A plastic cap closes the back of a painted robot housing and must keep splash and dust out (IP54), also after the depot has opened it many times. Design the seal between them, 4,000 a year.

The housing's rim is a flat face, tilted 24° to the joint's axis, so its outline is a slightly egg-shaped oval of about 109 x 100 mm. The wall there is 4 mm thick. The cap's edge has the same outline but is only 2.2 mm thick, flush with the housing outside. Three screws pull the cap onto fixed posts, which leave 1.35 mm between the two edges whatever the seal does.

Posts set the gap, not the seal, so the seal has to be soft enough to take up their tolerance without bending a thin plastic edge. Closed-cell EPDM foam does that. At 2 mm thick it is squeezed to 1.35 mm, by about a third.

Because the rim is flat, tilted or not, the seal is a flat ring. It can be cut from sheet on a steel-rule die and needs no mould. An O-ring would want a groove, and the cap's edge has no width for one.

The ring is 3.2 mm wide and starts 0.5 mm inside the outline, so it doesn't show or get rubbed, and it stays on the 4 mm wall. The cap's edge bears on about 1.8 mm of it along the sides. At the ends of the oval the tilt shifts the edge along the rim by about half a millimetre across the gap, so it bears on only 1.3 mm where the cap is shallowest, the seal's narrowest place, and on 2.4 mm where the cap is deepest. Self-adhesive backing fixes it to the housing, where it stays in place when the cap comes off.

The part in build123d (millimetres):

```python
"""Large gasket."""

import math
from types import SimpleNamespace as Sizes
from build123d import *

DOWEL_INSET = 3.5
WALL = 4
WEB = 7
RIM_SLANT = 24
OUTPUT_SEAL_STEP = 1
FRONT_BEARING_Z, BEARING_WIDTH = 24.5, 7
END_TURNS = 4
WAVE_WASHER = 1
BRAKE_LENGTH = 14
RING_WEB, RING_THICK = 2.5, 1.8  # of the motor's encoder ring, and of the output's
SHAFT_NUT = 2.5
TUBE_NUT = 3
LEG_SKIRT_WALL = 1.5
READER_THICK = 1.6
READER_GAP = 0.6
ENCODER_PLATE_THICK = 5
TUBE_BEARING_WIDTH = 4
SPACER_LENGTH = 6
BOARD_THICK = 1.6
GASKET_THICK = 2
GASKET_WIDTH = 3.2
GASKET_INSET = 0.5


def joint_sizes(**given):
    """One size of joint. Z runs from the housing's output face to the cap, X toward the port."""
    s = Sizes(**given)
    s.spigot = s.gear_d - 6
    s.dowel_r = s.spigot / 2 - DOWEL_INSET
    s.gear_screw_r = s.gear_d / 2 - 3
    s.output_seal_d = s.gear_d + 2 * OUTPUT_SEAL_STEP
    s.flange_angles = [360 * k / s.flange_screws for k in range(s.flange_screws)]
    s.seam_angles = [a + 180 / s.flange_screws for a in s.flange_angles]  # one seam screw between each two of the flange
    s.race_d = s.gear_d - 14
    s.spline_d = s.gear_d - 20
    s.nose_seal_d = s.nose_d + 6
    s.tube_pilot_d = s.nose_d + 2
    s.tube_screw_r = s.nose_seal_d / 2 + 3
    s.leg_r = s.stator_d / 2 + 4
    s.leg_side = s.leg_r * math.sqrt(0.5) - 4
    s.plate_d = s.stator_d + 14
    s.legs_d = s.plate_d + 2 * LEG_SKIRT_WALL
    s.lead_notch_r = s.stator_d / 2 - 6
    s.brake_screw_r = s.brake_d / 2 - 3.5
    s.reader_screw_r = s.ring_d / 2 + 4
    s.reader_d = 2 * s.reader_screw_r + 5
    s.web_z = s.gear_z - s.gear_grip + s.gear_screw - WEB  # the front plate's rim makes up the length between gear and web
    s.spline_ring, s.flexspline_ring = s.flex_d + 1, s.stator_d + 3  # bores of the gear's two O-rings
    s.stack_z = FRONT_BEARING_Z + BEARING_WIDTH + 1 + END_TURNS
    s.rear_bearing_z = s.stack_z + s.rotor_seat + END_TURNS + 1
    s.motor_end_z = s.rear_bearing_z + 3
    s.brake_z = s.rear_bearing_z + BEARING_WIDTH + WAVE_WASHER + 1.5
    s.ring_z = s.brake_z + BRAKE_LENGTH + 0.5
    s.shaft_end_z = s.ring_z + RING_WEB + SHAFT_NUT
    s.output_ring_z = s.shaft_end_z + 0.5
    s.ring_top_z = s.output_ring_z + RING_THICK
    s.encoder_plate_z = s.ring_top_z + READER_GAP + READER_THICK
    s.deck_z = s.encoder_plate_z + ENCODER_PLATE_THICK
    s.tube_bearing_z = s.encoder_plate_z + 0.5
    s.tube_end_z = s.tube_bearing_z + TUBE_BEARING_WIDTH + TUBE_NUT
    s.board_z = s.deck_z + SPACER_LENGTH
    s.post_z = s.board_z + BOARD_THICK
    s.cap_seat_z = s.post_z + s.post
    return s


MAIN_SHAFT = dict(gear_screw=30, plate_angles=[105, 255], rotor_seat=20, shaft_bore=17, nose_d=20, nose_seal=4, circlip=1.2, circlip_groove_d=19, shaft_end_d=23, shaft_flats=21, journal=25,
                  rotor_bore=28, bearing_d=37, hub_d=40, seal_d=32, tube_d=16, tube_bore=12, tube_seat=15, tube_bearing_d=21, ring_d=44, post=18, flange_screws=16, wall=WALL)
LARGE = joint_sizes(name="Large", d=96, belly_d=102, belly_z=68, top_d=94, length=137, port_z=60, port_end=65.5, rim_z=101, disc_d=69,
                    gear_d=90, gear_z=29, gear_grip=20, flex_d=51, flange_screw_r=31, gear_angles=[30 * k for k in range(12)], stator_d=70, stack=20, rotor_d=42, brake_d=60, **MAIN_SHAFT)


def sin(degrees):
    return math.sin(math.radians(degrees))


def cos(degrees):
    return math.cos(math.radians(degrees))


def tan(degrees):
    return math.tan(math.radians(degrees))


def closed_curve(points):
    return Wire([Edge.make_spline(points, periodic=True, parameters=list(range(len(points) + 1)))])


def barrel_r(s, z):
    end, span = (s.d, s.belly_z) if z < s.belly_z else (s.top_d, s.length - s.belly_z)
    return (s.belly_d - (s.belly_d - end) * ((z - s.belly_z) / span) ** 2) / 2


def rim_outline(s, inset, count=36):
    """Where the slanted rim cuts the barrel, in the rim's plane."""
    points = []
    for a in (360 * k / count for k in range(count)):
        r = s.belly_d / 2
        for _ in range(5):
            r = barrel_r(s, s.rim_z + r * cos(a) * tan(RIM_SLANT)) - inset
        points.append(Vector(r * cos(a) / cos(RIM_SLANT), r * sin(a)))
    return points


s = LARGE

with BuildPart() as piece:
    extrude(Face(closed_curve(rim_outline(s, GASKET_INSET)), [closed_curve(rim_outline(s, GASKET_INSET + GASKET_WIDTH))]), GASKET_THICK, dir=(0, 0, 1))

result = piece.part
```
